A spraying drone's rear cross frame joins two folding rotor arms, two beams and two landing legs; 30,000 are needed a year. From a datum midway between the hinge pins (x toward the body's middle, z along the pins), the hinges are at (0, ±233), with 14 mm bushes whose 1 mm flanges run in a fork 46.3 mm wide. Beam inner faces lie at y ±142, with 12 mm dowel sleeves at x 39, z -4 and x 77, z 9. Leg tubes of 25 mm enter from below at (-24, ±162), up to z 16; an M5 bolt from the back crosses each at z -2. Latch pivots of 6 mm stand at (-72.4, ±201), in links 25.7 mm wide inside with a 0.5 mm spring washer, and open arms push at (-42.5, ±218) with 1.8 kN. Covers and cases need M4 threads in both faces at (0, ±55) and (-30, ±110), and in the back at y ±151, z 11; a load cell needs two M5 at x 12.5, y -20, z -1 and 13. Each arm applies 191 N m across its pin, outdoors.

Bosses, ears and lugs point in many directions, and 30,000 a year pays for a die, so the frame is cast in A380.

- **Section:** a tray 44 mm deep, open below, with a 3 mm deck and 3.4 mm walls. Depth spreads the two bushes in each hinge, which lowers their load. The hollows draw along the pins with 1° of draft.
- **Corners:** outside y ±122 the walls grow to 5.6 mm, with extra ribs near them, because there the arm's 191 N m twists the frame.
- **Beam lugs:** 7 mm thick, running into the wall with a gusset on one side and a 6 mm fillet on the other.
- **Threads:** ribs and bosses thicken the casting where screws enter.
- **Machining:** leg sockets are milled to 25.3 mm. Bush and dowel holes are reamed, since their positions set how the arms and beams line up.
- **Hinge faces and latch ears:** the die leaves 0.5 mm of stock on each of these faces. They are milled to 44 mm and 25 mm overall, +0/-0.1 mm, and masked from the coat. The fork leaves 46.3 - 44 - 2 = 0.3 mm of play; on cast faces, two coats of 0.08 mm would take 0.16 mm of it, and a casting this deep varies by some 0.2 mm across the die's parting. Together that is 0.36 mm, so an arm could jam. The latch ears have only 25.7 - 25 - 0.5 = 0.2 mm, which the coats alone would nearly fill.

Powder coat protects the rest from chemicals.

The part in build123d (millimetres):

```python
"""Rear frame. The aircraft's front frame shares this code; what is marked as the front frame's is not on this part."""

import functools
import math
from build123d import *

LEAN = 8
FRONT_X, FRONT_Z = -280, 580
PIN_Y = 233
FOLD = 130  # swing from folded to open
OFFSET = 30  # pin to tube axis
BUSH_D = 14
STOP_Y, STOP_SCREW = -12, (8, 16)  # the open arm meets a set screw with a locking patch; turning it sets the latch's 1 kN of draw
SLEEVE_D = 58
LATCH_A = (22, -46)
EAR_H = 25
FRAME_STOCK, HINGE_FACE, EAR_FACE = 0.5, 24, 16  # the die's stock on each hinge face and latch ear, and the diameters that are milled
PIVOT_D = 6.1
FRAME_H, FRAME_OUT, KNUCKLE, FRAME_WALL, DECK = 22, -42, 12.5, 3.4, 3
CORNER_Y, CORNER_WALL = 122, 5.6  # the walls thicken where an arm twists the frame
CORNER_RIBS = [((11, 139), (-14, 153), 4.4), ((-39.6, 100), (-39.6, 125), 5), ((8.4, 204), (8.4, 226), 4.6)]  # ends and width
LEG_AT, LEG_SEAT, LEG_TOP, LEG_BOLT_Z = (-24, 162), 25.3, 16, -2
FRAME_BOSSES = [(0, -55), (0, 55), (-30, -110), (-30, 110)]
FRAME_RIBS = [((-41, 12), (0, 55)), ((0, 55), (11, 55)), ((0, 55), (-30, 110)), ((-30, 110), (-41, 110)), ((-30, 110), (11, 136)), ((11, 182), (-50, 202))]
BEAM_LUG_T = 7
BEAM_LUG_END = 88
FRAME_GATE = (5.2, 12)
LUG_GUSSET, LUG_FILLET, LUG_CORE = (31, 9), 6, (14, 136, 5.6)  # on the lug's inner and outer side, and the cored hole between them
BEAM_BOLTS = [(39, 4), (77, -9)]  # x and z on the front frame; on the rear frame z changes sign
TAIL_TAB = (151, 11, 4)  # y, z and thickness of the tail cover's tabs
SOCKET_AT, SOCKET_Z, SOCKET_SCREW_Y = -277, 610, 45  # battery socket, on the front frame only
BEAM_Y = 152
BEAM_W = 20
SLEEVE = (12, 8.4, BEAM_W + BEAM_LUG_T - 0.1, 16, 2)  # runs on through the frame's reamed lug as a dowel
DECK_SCREWS = [(-15, -100, 55), (-15, 100, 55)]  # on the front frame only
CELL_PITCH = 14
CELL_ARM = 20
REAR_CELL_Z = 6


def sin(angle):
    return math.sin(math.radians(angle))


def cos(angle):
    return math.cos(math.radians(angle))


def tan(angle):
    return math.tan(math.radians(angle))


FRONT = Pos(FRONT_X, 0, FRONT_Z) * Rot(0, -LEAN, 0)
END = Plane.YZ


def point(place, x=0, y=0, z=0):
    return (place * Pos(x, y, z)).position


def within(place, spot):
    """A point of the aircraft in the coordinates of a place."""
    return point(place.inverse(), *spot)


BEAM_IN = BEAM_Y - BEAM_W / 2
PITCH = {3: 0.5, 4: 0.7, 5: 0.8, 6: 1, 8: 1.25, 10: 1.5, 12: 1.75}


def outline(corners, r=0):
    """A polygon of (x, y) or (x, y, radius) corners."""
    if sum(a[0] * b[1] - a[1] * b[0] for a, b in zip(corners, [*corners[1:], corners[0]])) < 0:
        corners = corners[::-1]
    with BuildSketch() as sketch:
        Polygon(*[c[:2] for c in corners], align=None)
        for corner in corners:
            if radius := (corner[2] if len(corner) > 2 else r):
                fillet(sketch.vertices().sort_by_distance((*corner[:2], 0))[0], radius)
    return sketch.face()


def both_sides(half):
    """The corners of an outline that is symmetric about x, from those of one half; the first and last lie on the axis."""
    return [*half[1:-1], *[(c[0], -c[1], *c[2:]) for c in half[-2:0:-1]]]


def rect(x0, x1, y0, y1, r=0):
    return outline([(x0, y0), (x1, y0), (x1, y1), (x0, y1)], r)


def oblong(length, width, r=0, x=0, y=0):
    return rect(x - length / 2, x + length / 2, y - width / 2, y + width / 2, r)


def disc(d, x=0, y=0):
    with BuildSketch() as sketch:
        with Locations((x, y)):
            Circle(d / 2)
    return sketch.face()


def slot(a, b, width):
    with BuildSketch() as sketch:
        with Locations(((a[0] + b[0]) / 2, (a[1] + b[1]) / 2)):
            SlotCenterToCenter(math.dist(a, b), width, rotation=math.degrees(math.atan2(b[1] - a[1], b[0] - a[0])))
    return sketch.face()


def prism(sketch, z0, z1, draft=0, on=Plane.XY):
    """A sketch extruded from z0 to z1 over a plane, narrowing by the draft as it goes."""
    solid = extrude(sketch, abs(z1 - z0), taper=draft, mode=Mode.PRIVATE).solid()
    return on.offset(z0).location * (solid if z1 > z0 else solid.mirror(Plane.XY))


def pad(*args, **words):
    add(prism(*args, **words))


def pocket(*args, **words):
    add(prism(*args, **words), mode=Mode.SUBTRACT)


def cells(area, ribs, r):
    """What is left of an area between its ribs, with the corners rounded."""
    with BuildSketch() as sketch:
        add(area)
        add(ribs, mode=Mode.SUBTRACT)
    cores = [core for face in sketch.faces() if face.area > 12 * r * r for core in offset(face, -r, mode=Mode.PRIVATE).faces()]
    return [offset(core, r, mode=Mode.PRIVATE).face() for core in cores]


def cone(spot, d, z0, z1, draft=0, on=Plane.XY):
    base, length = Plane(on.from_local_coords((*spot[:2], z0)), x_dir=on.x_dir, z_dir=on.z_dir * (z1 - z0)), abs(z1 - z0)
    return Solid.make_cone(d / 2, d / 2 - length * tan(draft), length, base) if draft else Solid.make_cylinder(d / 2, length, base)


def bosses(spots, *args, **words):
    add([cone(spot, *args, **words) for spot in spots])


def holes(spots, *args, **words):
    add([cone(spot, *args, **words) for spot in spots], mode=Mode.SUBTRACT)


def turned(profile, on=Plane.XY):
    """A profile of (radius, z) corners, revolved about a plane's normal."""
    return on.location * revolve(Plane.XZ * outline(profile), Axis.Z, mode=Mode.PRIVATE).solid()


def drilled(at, along, d, depth, **how):
    """A hole from the drilling jig. tap=True: d is its thread and depth the thread's; ream=True: d is its reamed size."""
    hole = {"at": tuple(at), "along": tuple(along), "d": d, "depth": depth}
    if how.get("tap"):
        hole |= {"d": round(d - PITCH[d], 1), "depth": depth + 2 * PITCH[d], "tap": d, "tap_depth": depth}
    if how.get("ream"):
        hole |= {"d": round(d - (0.2 if d <= 13 else 0.5), 1), "ream": d}
    return hole


def drill(jig):
    cuts = []
    for hole in jig:
        r, depth = hole.get("ream", hole["d"]) / 2, hole["depth"]
        thread = [(hole["tap"] / 2, -0.5), (hole["tap"] / 2, hole["tap_depth"]), (r, hole["tap_depth"])] if "tap" in hole else [(r, -0.5)]
        cuts.append(turned([(0, -0.5), *thread, (r, depth), (0, depth + r / tan(59))], Plane(hole["at"], z_dir=hole["along"])))
    add(cuts, mode=Mode.SUBTRACT)


def stub(x, y, side=-1):
    """A point of the open arm, on the frame that carries it."""
    return x * cos(FOLD) + (y - OFFSET) * sin(FOLD), side * (PIN_Y + x * sin(FOLD) - (y - OFFSET) * cos(FOLD))


def frame_outline(inset=0):
    corner_y = PIN_Y + KNUCKLE * tan(FOLD / 2)
    back = (FRAME_OUT + (OFFSET + SLEEVE_D / 2) * sin(FOLD)) / cos(FOLD)
    plan = outline(both_sides([(KNUCKLE, 0), (KNUCKLE, -corner_y, KNUCKLE), (*stub(KNUCKLE, -SLEEVE_D / 2), 6), (*stub(back, -SLEEVE_D / 2), 6), (FRAME_OUT, 0)]))
    return offset(plan, -inset, mode=Mode.PRIVATE).face() if inset else plan


def beam_lug(side):
    """Runs out into the frame's wall with a gusset on one side and a fillet on the other."""
    inner, (reach, width) = BEAM_IN - BEAM_LUG_T, LUG_GUSSET
    corners = [(BEAM_LUG_END, inner, 0.5), (BEAM_LUG_END, BEAM_IN, 0.5), (KNUCKLE - 0.4, BEAM_IN, LUG_FILLET), (KNUCKLE - 0.4, BEAM_IN + LUG_FILLET + 1), (10, BEAM_IN + LUG_FILLET + 1),
               (10, inner - width), (reach - 5, inner, 12)]
    return outline([(x, side * y, *r) for x, y, *r in corners])


def socket_screws():
    return [within(FRONT, (SOCKET_AT, y, SOCKET_Z)) for y in (-SOCKET_SCREW_Y, SOCKET_SCREW_Y)]


def beam_bolts(front):
    return [(x, z if front else -z) for x, z in BEAM_BOLTS]


def frame_holes(front):
    down, jig = (0, 0, -1), []
    for side in (-1, 1):
        jig += [drilled((0, side * PIN_Y, FRAME_H), down, BUSH_D, 2 * FRAME_H + 3, ream=True),
                drilled((*stub(*LATCH_A, side), EAR_H / 2), down, PIVOT_D, EAR_H + 2),
                drilled((FRAME_OUT, side * LEG_AT[1], LEG_BOLT_Z), (1, 0, 0), 5.5, 12),
                drilled((LEG_AT[0] + LEG_SEAT / 2 - 1, side * LEG_AT[1], LEG_BOLT_Z), (1, 0, 0), 5, 17, tap=True),
                drilled((*stub(KNUCKLE, STOP_Y, side), 0), (-cos(FOLD), -side * sin(FOLD), 0), STOP_SCREW[0], 13, tap=True),
                *[drilled((x, side * BEAM_IN, z), (0, -side, 0), SLEEVE[0], BEAM_LUG_T + 2, ream=True) for x, z in beam_bolts(front)]]
    if front:
        jig += [drilled((x, y, -FRAME_H), (0, 0, 1), 4, 11, tap=True) for x, y in FRAME_BOSSES]
        jig += [drilled(seat, down, 4, 11, tap=True) for seat in DECK_SCREWS]
        jig += [drilled(seat, (-sin(LEAN), 0, -cos(LEAN)), 4, 10, tap=True) for seat in socket_screws()]
    else:
        jig += [drilled((x, y, FRAME_H), down, 4, 11, tap=True) for x, y in FRAME_BOSSES]
        jig += [drilled((x, y, -FRAME_H), (0, 0, 1), 4, 11, tap=True) for x, y in FRAME_BOSSES]
        jig += [drilled((KNUCKLE, -CELL_ARM, REAR_CELL_Z + z), (-1, 0, 0), 5, 10.5, tap=True) for z in (-CELL_PITCH / 2, CELL_PITCH / 2)]
        jig += [drilled((FRAME_OUT, side * TAIL_TAB[0], TAIL_TAB[1]), (1, 0, 0), 4, 9, tap=True) for side in (-1, 1)]
    return jig


@functools.cache
def frame_casting(front):
    under = FRAME_H - DECK
    pins, ears = [(0, -PIN_Y), (0, PIN_Y)], [stub(*LATCH_A, side) for side in (-1, 1)]
    legs = [(LEG_AT[0], side * LEG_AT[1]) for side in (-1, 1)]
    with BuildPart() as frame:
        for way in (1, -1):
            pad(frame_outline(), 0, way * FRAME_H, 1)
            for side in (-1, 1):
                pad(outline([stub(x, y, side) for x, y in ((-8.5, -22), (19, -50), (24, -43), (4.5, -24))]), 0, way * (EAR_H / 2 - 0.5), 1.5)  # web of the latch's ear
                pad(beam_lug(side), 0, way * (FRAME_H - 1), 0.7)
            bosses(ears, 15, 0, way * (EAR_H / 2 + FRAME_STOCK), 1.5)
            bosses(pins, HINGE_FACE, 0, way * (FRAME_H + FRAME_STOCK), 1)
        for side in (-1, 1):
            pad(oblong(*FRAME_GATE, 0, side * (BEAM_IN - BEAM_LUG_T / 2)), BEAM_LUG_END - 1, BEAM_LUG_END + 0.2, on=END)  # stub of the gate
        ribs = [slot((a[0], side * a[1]), (b[0], side * b[1]), 2.2) for side in (-1, 1) for a, b in FRAME_RIBS]
        ribs += [slot((a[0], side * a[1]), (b[0], side * b[1]), width) for side in (-1, 1) for a, b, width in CORNER_RIBS]
        ribs += [disc(d, *spot) for d, spots in ((2 * KNUCKLE, pins), (32.4, legs), (8, FRAME_BOSSES)) for spot in spots]
        ribs += [slot(leg, (KNUCKLE, leg[1]), 7.4) for leg in legs]  # takes the leg bolt's thread
        ribs += [slot(stub(KNUCKLE, STOP_Y, side), stub(9.5, STOP_Y, side), 12) for side in (-1, 1)]  # takes the stop screw's thread
        ribs += [face for side in (-1, 1) for face in (rect(-80, 20, *sorted((side * CORNER_Y, side * 280))) - frame_outline(CORNER_WALL)).faces()]
        if not front:
            ribs += [slot((0, -CELL_ARM), (KNUCKLE, -CELL_ARM), 7.4)]  # takes the load cell's screws
        for cell in cells(frame_outline(FRAME_WALL), ribs, 2):
            pocket(cell, -FRAME_H, under, 1)
        holes(legs, LEG_SEAT - 0.4, -FRAME_H, LEG_TOP, 0.7)
        for way in (1, -1):
            holes(pins, BUSH_D - 0.8, way * (FRAME_H + FRAME_STOCK), 0, 1.5)
            holes(ears, 5.4, way * (EAR_H / 2 + FRAME_STOCK), 0, 2)
            holes([(LUG_CORE[0], side * LUG_CORE[1]) for side in (-1, 1)], LUG_CORE[2], way * FRAME_H, 0, 2)
        if front:
            bosses(DECK_SCREWS, 10, FRAME_H, DECK_SCREWS[0][2], 1.5)
            for seat in socket_screws():
                post = cone((seat.X - 0.5, seat.Y), 11, under - 3, seat.Z + 3, 1.5).split(Plane(seat, z_dir=(sin(LEAN), 0, cos(LEAN))), Keep.BOTTOM)
                add(post.split(Plane.XY.offset(under + 1), Keep.TOP))
                bosses([(seat.X - 1, seat.Y)], 9, under, 14, 3)
    return frame.part


front = False

r = LEG_SEAT / 2
with BuildPart() as frame:
    add(frame_casting(front))
    with Locations(*[(LEG_AT[0], side * LEG_AT[1]) for side in (-1, 1)]):  # the legs' sockets are milled true
        add(turned([(0, -FRAME_H), (r + 0.6, -FRAME_H), (r, 0.6 - FRAME_H), (r, LEG_TOP), (0, LEG_TOP)]), mode=Mode.SUBTRACT)
    for way in (1, -1):  # the hinge faces and latch ears are milled to their overall heights, and masked from the coat
        holes([(0, -PIN_Y), (0, PIN_Y)], HINGE_FACE, way * (FRAME_H + 1), way * FRAME_H)
        holes([stub(*LATCH_A, side) for side in (-1, 1)], EAR_FACE, way * (EAR_H / 2 + 1), way * EAR_H / 2)
    drill(frame_holes(front))

result = frame.part
```
